Each arm of a 350 mm quadcopter carries one motor and hides its leads. Distances run outward from the stop on which the arm's inner end rests.

- Two hub clamps with 16 mm round seats grip it, centred at 1.75 and 21.25 mm.
- Two more such clamps carry the motor, centred at 116.25 and 156.25 mm. The outer one's face is at 159 mm, and the arm's end, flush with it, is the gauge for the motor's place.
- The motor's axis is at 136.25 mm. It pulls up with 20 N at proof load.
- Bending of the arm itself: at most 0.2 mm there.
- Three motor leads with their plugs run inside, and need 10 mm.
- Mass: 15 g at most.
- The owner must be able to pull it out and fit another.
- 8,000 a year.

The seats fix the outside at 16 mm and the two end faces fix the length at 159 mm. What I can choose is the material and the wall.

Aluminium with a 1 mm wall would be stiff enough but weighs 20 g. Roll-wrapped carbon-epoxy tube, at about 70 GPa lengthwise, weighs 11.6 g. With a 1 mm wall its second moment is 1,331 mm⁴, and 20 N acting 115 mm beyond the outer hub clamp bends it by 20 x 115² x (115 + 19.5)/(3 x 70,000 x 1,331) = 0.13 mm, the span between the hub clamps included. A 0.5 mm wall would give 0.23 mm, which is too much. Stress is 2,300/166 = 14 MPa.

The 14 mm bore passes the leads with room to spare. I drill nothing: the clamps hold by friction, and a plain tube has no hole to start a split. It is bought ground to h9 outside, sawn square, and its edges are brushed so that they don't chafe the leads.

CAD program (CadQuery, mm):

```python
"""Arm tube."""

import cadquery as cq

TUBE_D, TUBE_WALL = 16, 1  # outside diameter, wall
ARM_L = 159  # from the lip of the inner clamp
diameter = TUBE_D
wall = TUBE_WALL
length = ARM_L

result = (
    cq.Workplane("XY")
    .circle(diameter / 2)
    .circle(diameter / 2 - wall)
    .extrude(length)
)
```
